This beam carries both mop drives of a floor robot and lifts them. Datum: floor under the robot's centre, y to the tail.

It closes two worm boxes from above at z 42; their lower halves follow your outline. Each holds a spindle at (±82, 93) with a 16 × 5 bearing at z 48.5 to 53.5 and a wheel 33.4 across, 7 high; a worm along y at x ±62.1, z 42, with a 9 × 4 bearing at y 81 to 85; and a motor 27.7 across from y 113, with a 33 × 15 × 1.2 plate on its face.

Guide pins of 5 stand at (±49, 78), in bosses whose tops at z 28 stop the beam's fall. Springs, 10 across, press there at z 58 with 3.1 N, lifted 5.9 N. A 4 mm crank pin lifts at x 0; it turns at a radius of 5.75 about y 86.5, z 47.25, and meets the beam with its top at z 45. Clear a motor hood at y 78.8 to 94.2, up to z 53.5, its screws at (-25, 76.5) and (-25, 96.5), up to z 47.7, and a fan behind y 97. Carry a 4 × 3 magnet for the end switches, which stand at (32, 99.5). Travel: 10 up, 1.5 down, under a deck at z 73. Moving weight 4.4 N. 60,000 yearly.

Making the box lids and the beam one piece keeps both spindles parallel and saves joints. It is ABS, parted on the plane of the worms, so the half-round seats open straight out of the mould.

The beam has to pass over the motor hood yet stay ahead of the fan. A channel does both: 16.7 wide inside, 19.8 outside, 0.6 short of the fan. Its flanges reach down to z 46 in the middle and only to 50 farther out. Two ribs stand on its roof.

Lifted at the middle, it bends most critically where the flanges become shallow, at x 20. There 5.9 N × 29 mm + 2.2 N × 62 mm = 307 N mm gives about 5 MPa. Strength is ample; sag is what the depth is for.

The guide sleeves are 28.5 long on 5 mm pins, so that uneven drag tilts the beam little. Two tall ribs tie each worm box to the channel. A narrow shoe under the roof rides on the crank pin.

CAD program (build123d, mm):

```python
"""Mop bridge. The lids of both worm boxes, joined over the motor hood by a channel that the crank lifts at its middle."""

import math
from build123d import *

def sin(angle):
    return math.sin(math.radians(angle))


def cos(angle):
    return math.cos(math.radians(angle))


def tan(angle):
    return math.tan(math.radians(angle))


def polar(radius, angle, about=(0, 0)):
    return (about[0] + radius * cos(angle), about[1] + radius * sin(angle))


def both(*points):
    """Each point on the left side, and its twin on the right."""
    return [(side * x, y) for x, y in points for side in (1, -1)]


DRAFT = 1
FINE = 0.5
WALL = 2.5
THIN = 2
GRIP = 0.08
LAND = 2.8                                # the straight part of a bearing's seat
SMALL_CLEAR = 2.5
COVE = 1                                  # radius of the inside corners between walls
MOP = (82, 93)
LIFT, SAG = 10, 1.5                       # the pads rise by LIFT; they can sink by SAG, so that the floor and not the stop takes the springs' force
THROW = (LIFT + SAG) / 2
WORM_Z, WORM_M, WORM_PITCH_D, WORM_STARTS, MOP_TEETH = 42, 0.8, 8, 2, 39   # the module is normal to the teeth
WORM_ANGLE = math.degrees(math.asin(WORM_STARTS * WORM_M / WORM_PITCH_D))   # 11.5 degrees: 70 % efficient in grease
AXIAL_M = WORM_M / cos(WORM_ANGLE)
MOP_PITCH_R = AXIAL_M * MOP_TEETH / 2
WORM_X, MOP_MOTOR_Y = -WORM_PITCH_D / 2 - MOP_PITCH_R, 20
POD_SCREWS = [(WORM_X - 18, 31), (WORM_X + 18, 31), polar(22, 25), polar(22, 240)]
GUIDES = both((49, 78))
GUIDE_FOOT = 28
BRIDGE_TOP = 58
CRANK_Y = 86.5
CRANK_Z = 41.5 + THROW
LIFT_SENSOR = (32, 99.5)


def slab(x0, x1, y0, y1, r=0):
    with BuildSketch() as s:
        with Locations(((x0 + x1) / 2, (y0 + y1) / 2)):
            if r:
                RectangleRounded(abs(x1 - x0), abs(y1 - y0), r)
            else:
                Rectangle(abs(x1 - x0), abs(y1 - y0))
    return s.sketch


def pad(at, w, h, r=0):
    return slab(at[0] - w / 2, at[0] + w / 2, at[1] - h / 2, at[1] + h / 2, r)


def discs(points, d):
    with BuildSketch() as s:
        with Locations(*points):
            Circle(d / 2)
    return s.sketch


def outline(*corners):
    """A polygon; a third number rounds that corner."""
    if sum(a[0] * b[1] - a[1] * b[0] for a, b in zip(corners, corners[1:] + corners[:1])) < 0:
        corners = corners[::-1]
    with BuildSketch() as s:
        Polygon(*[c[:2] for c in corners], align=None)
        for c in corners:
            if len(c) > 2:
                fillet(s.vertices().sort_by_distance((*c[:2], 0))[0], c[2])
    return s.sketch


def drafted(sketch, z0, z1, draft=DRAFT):
    """The faces of a sketch, or of a list of sketches, as solids from height z0 to z1, growing slimmer toward z1."""
    solids = []
    for face in [f for s in (sketch if isinstance(sketch, list) else [sketch]) for f in s.faces()]:
        face = face if face.normal_at().Z > 0 else -face
        way = (0, 0, abs(z1 - z0))
        solid = Solid.extrude_taper(face, way, draft) if draft else Solid.extrude(face, way)
        solids.append(Pos(0, 0, z0) * (solid if z1 > z0 else solid.mirror(Plane.XY)))
    return solids


def eased(solid, z, r):
    """The solid with its edges at height z rounded."""
    return solid.fillet(r, solid.edges().filter_by_position(Axis.Z, z - 0.01, z + 0.01)) if r else solid


def coved(solid, z0, z1, r):
    """The solid that stands on z0 and reaches to z1, with a fillet of radius r round its root."""
    if not r:
        return solid
    ground = Solid.make_box(999, 999, 2, Plane((-500, -500, z0 - 2 * (z1 > z0))))
    joined = solid.fuse(ground)
    roots = [edge for edge in joined.edges().filter_by_position(Axis.Z, z0 - 0.01, z0 + 0.01) if edge.length < 990]
    return joined.fillet(r, roots).cut(ground)


def boss(sketch, z0, z1, draft=DRAFT, on=Plane.XY, root=0):
    add([on * coved(s, z0, z1, root) for s in drafted(sketch, z0, z1, draft)])


def pocket(sketch, z0, z1, draft=DRAFT, on=Plane.XY, floor=0):
    add([on * eased(s, z1, floor) for s in drafted(sketch, z0, z1, draft)], mode=Mode.SUBTRACT)


def cones(points, d, z0, z1, draft):
    start = [Plane((*p, z0), x_dir=(1, 0, 0), z_dir=(0, 0, z1 - z0)) for p in points]
    h = abs(z1 - z0)
    return [Solid.make_cone(d / 2, d / 2 - h * tan(draft), h, s) if draft else Solid.make_cylinder(d / 2, h, s) for s in start]


def posts(points, d, z0, z1, draft=DRAFT, on=Plane.XY, root=0):
    add([on * coved(c, z0, z1, root) for c in cones(points, d, z0, z1, draft)])


def holes(points, d, z0, z1, draft=0, lead=0, on=Plane.XY):
    """Holes of diameter d at z0; lead is the chamfer at that mouth."""
    h, way = abs(z1 - z0), math.copysign(1, z1 - z0)
    mouth = [(d / 2 + lead, z0), (d / 2 - lead * tan(draft), z0 + way * lead)] if lead else [(d / 2, z0)]
    drill = turned((0, z0), *mouth, (d / 2 - h * tan(draft), z1), (0, z1))
    add([on * (Pos(*at) * drill) for at in points], mode=Mode.SUBTRACT)


def bearing_seat(points, d, z0, z1):
    """A tapered mouth at z0 leads to a straight land that grips the outer ring against the shoulder at z1."""
    land = z1 + math.copysign(LAND, z0 - z1)
    add([turned((0, z0), (d / 2 + 0.2, z0), ((d - GRIP) / 2, land), ((d - GRIP) / 2, z1), (0, z1), at=at) for at in points], mode=Mode.SUBTRACT)


def turned(*corners, arc=360, start=0, at=(0, 0)):
    """A profile (radius, z) revolved about an upright axis."""
    face = Plane.XZ * outline(*corners).face()
    return Pos(*at) * Rot(0, 0, start) * Solid.revolve(face, arc, Axis.Z)


O = [(0, 0)]
ALONG_Y = Plane((0, 0, 0), x_dir=(1, 0, 0), z_dir=(0, -1, 0))   # sketch (x, z), height -y
MOTOR_R = 13.85                              # can of the 365 and 385 motors
UPPER_BEARING = 48.5
MOP_TIP_R = MOP_PITCH_R + WORM_M
MOTOR_PLATE = (33, 15, 1.2)
WORM_LENGTH = 12
WORM_BEARING, WORM_NOSE = (4, 9, 4), -8      # a 684 carries the worm's free end from here on, and takes its thrust
WORM_END = WORM_NOSE - WORM_BEARING[2]


def barrel(r, y0, y1, way):
    """The lower (-1) or upper (1) half of a cylinder about the worm, with draft on its ends."""
    return ALONG_Y * cones([(WORM_X, WORM_Z)], 2 * r, -y0 + 1, -y1 - 1, 0)[0] & drafted(slab(-60, 60, y0, y1), WORM_Z, WORM_Z + way * 20, FINE)[0]


def pod_half(way):
    """What both halves of a worm box have alike: flange, wheel case, worm tunnel and motor cradle."""
    (w, h, t), case = MOTOR_PLATE, 2 * MOP_TIP_R + 5.8
    flange = discs(O, case + 2.4) + discs(POD_SCREWS[2:], 6.4) + slab(WORM_X - 20.6, WORM_X + 20.6, MOP_MOTOR_Y - 5, MOP_MOTOR_Y + 15, 1.5)
    flange += slab(WORM_X - 14.5, 0, MOP_MOTOR_Y - 11, MOP_MOTOR_Y, 1.5) + slab(WORM_X - 8, WORM_X + 9, WORM_END - 3.6, MOP_MOTOR_Y, 2)
    with BuildPart() as p:
        boss(flange, WORM_Z, WORM_Z + way * THIN, 0)
        posts(O, case, WORM_Z, WORM_Z + way * 6.5)
        add(barrel(7.6, WORM_END - 3, MOP_MOTOR_Y, way))
        add(barrel(MOTOR_R + 1.8, MOP_MOTOR_Y - THIN, MOP_MOTOR_Y + 22, way))
        boss(slab(WORM_X - 13, WORM_X + 13, MOP_MOTOR_Y - 9.6, MOP_MOTOR_Y - THIN), WORM_Z, WORM_Z + way * 5)
        boss(slab(WORM_X - w / 2 - THIN, WORM_X + w / 2 + THIN, MOP_MOTOR_Y - t - THIN, MOP_MOTOR_Y + THIN), WORM_Z, WORM_Z + way * (h / 2 + THIN), FINE)
    return p.part


def pod_rooms(way):
    """For wheel, worm, the worm's bearing between its two shoulders, the motor with its screws, and the motor's plate."""
    w, h, t = MOTOR_PLATE
    return [eased(cones(O, 2 * MOP_TIP_R + 1.8, WORM_Z, WORM_Z + way * 4.5, DRAFT)[0], WORM_Z + way * 4.5, COVE),
            barrel(5.6, -WORM_LENGTH / 2 - 0.6, MOP_MOTOR_Y + 1, way), barrel(3.7, WORM_END - 1, 0, way), barrel(WORM_BEARING[1] / 2, WORM_END - 0.04, WORM_NOSE + 0.1, way),
            barrel(MOTOR_R + 0.15, MOP_MOTOR_Y - 0.15, MOP_MOTOR_Y + 30, way),
            *drafted(slab(WORM_X + 3, WORM_X + 8, WORM_NOSE - 1.5, 0), WORM_Z, WORM_Z + way * 4.5),
            *drafted(slab(WORM_X - 11, WORM_X + 11, MOP_MOTOR_Y - 7.6, MOP_MOTOR_Y) + slab(WORM_X, WORM_X + 11, 0, MOP_MOTOR_Y), WORM_Z, WORM_Z + way * 3),
            *drafted(slab(WORM_X - w / 2 - 0.3, WORM_X + w / 2 + 0.3, MOP_MOTOR_Y - t - 0.12, MOP_MOTOR_Y + 0.12), WORM_Z, WORM_Z + way * (h / 2 + 0.05), FINE)]


LIFT_MAGNET = (LIFT_SENSOR[0], CRANK_Y + 5.5)
SPAN_HALF, SPAN_ROOM = 9.9, 8.35             # half widths of the bridge's channel, outside and inside: it straddles the lift motor and clears the fan
SPAN_KEEL, SPAN_HAUNCH, KEEL_HALF = 46, 50, 20   # lower edges of its flanges, in the middle and over the motor hood's screws; half length of the deep part

leg, front, back = GUIDES[0][0] - 3, CRANK_Y - SPAN_HALF, CRANK_Y + SPAN_HALF
at_pod = Plane((*MOP, 0))
with BuildPart() as p:
    add(at_pod * pod_half(1))
    posts([MOP], 20, WORM_Z + 6.5, UPPER_BEARING + 7.5, root=COVE)
    # a web and two tall ribs carry the worm box from the leg
    boss(slab(leg - WALL, MOP[0] + WORM_X, front, back), WORM_Z, WORM_Z + THIN, 0)
    for y, end, top in ((front + 2.5, MOP[0] - 6, WORM_Z + 6), (back - 1.5, MOP[0] - 9, UPPER_BEARING + 6.5)):
        side = outline((leg - 1, WORM_Z + 1), (end, WORM_Z + 1), (end, top), (leg + 8, BRIDGE_TOP - 1), (leg - 1, BRIDGE_TOP - 1))
        add(ALONG_Y * drafted(side, -y - 2, -y + 2, 0)[0] & drafted(pad((0, y), 200, 2.2), WORM_Z, BRIDGE_TOP, FINE)[0])
    add([at_pod * room for room in pod_rooms(1)], mode=Mode.SUBTRACT)
    bearing_seat([MOP], 16, WORM_Z + 4.5, UPPER_BEARING + 5)
    holes([MOP], 13, UPPER_BEARING + 5, UPPER_BEARING + 5.8, 3)
    holes(POD_SCREWS, SMALL_CLEAR, WORM_Z, WORM_Z + THIN, on=at_pod)
    boss(slab(-leg, leg, front, back), WORM_Z + THIN, BRIDGE_TOP)
    pocket(slab(-leg + WALL, leg - WALL, front - 5, back + 5), WORM_Z, SPAN_KEEL, 3.5)
    pocket(slab(KEEL_HALF, leg - WALL, front - 5, back + 5), WORM_Z, SPAN_HAUNCH, 3.5, floor=COVE)
    pocket(pad((0, CRANK_Y), 2 * (leg - WALL - COVE), 2 * SPAN_ROOM, 1.2), WORM_Z, BRIDGE_TOP - WALL, FINE, floor=0.8)
    # guide sleeve; the spring stands on its top
    posts(GUIDES[:1], 11, WORM_Z, BRIDGE_TOP, FINE)
    posts(GUIDES[:1], 9, WORM_Z, GUIDE_FOOT + SAG, FINE)
    for end in (GUIDE_FOOT + SAG, BRIDGE_TOP):
        holes(GUIDES[:1], 5.25 + 2 * abs(end - WORM_Z) * tan(FINE), end, WORM_Z, FINE, 0.4)
    split(bisect_by=Plane.YZ)
    mirror(about=Plane.YZ)
    # stiffening ribs, the shoe that rides on the crank pin, and the cup of the end switches' magnet
    for y in (front + 2, back - 2):
        boss(pad((0, y), 2 * leg - 10, 1.6), BRIDGE_TOP, BRIDGE_TOP + 3, root=0.8)
    boss(pad((0, CRANK_Y), 3, 17), BRIDGE_TOP - WALL, CRANK_Z - THROW + SAG + 2, FINE)
    posts([LIFT_MAGNET], 6.6, BRIDGE_TOP - WALL, BRIDGE_TOP - WALL - 3, 0)
    holes([LIFT_MAGNET], 4.05, BRIDGE_TOP - WALL - 3, BRIDGE_TOP - WALL, lead=0.3)

result = p.part
```
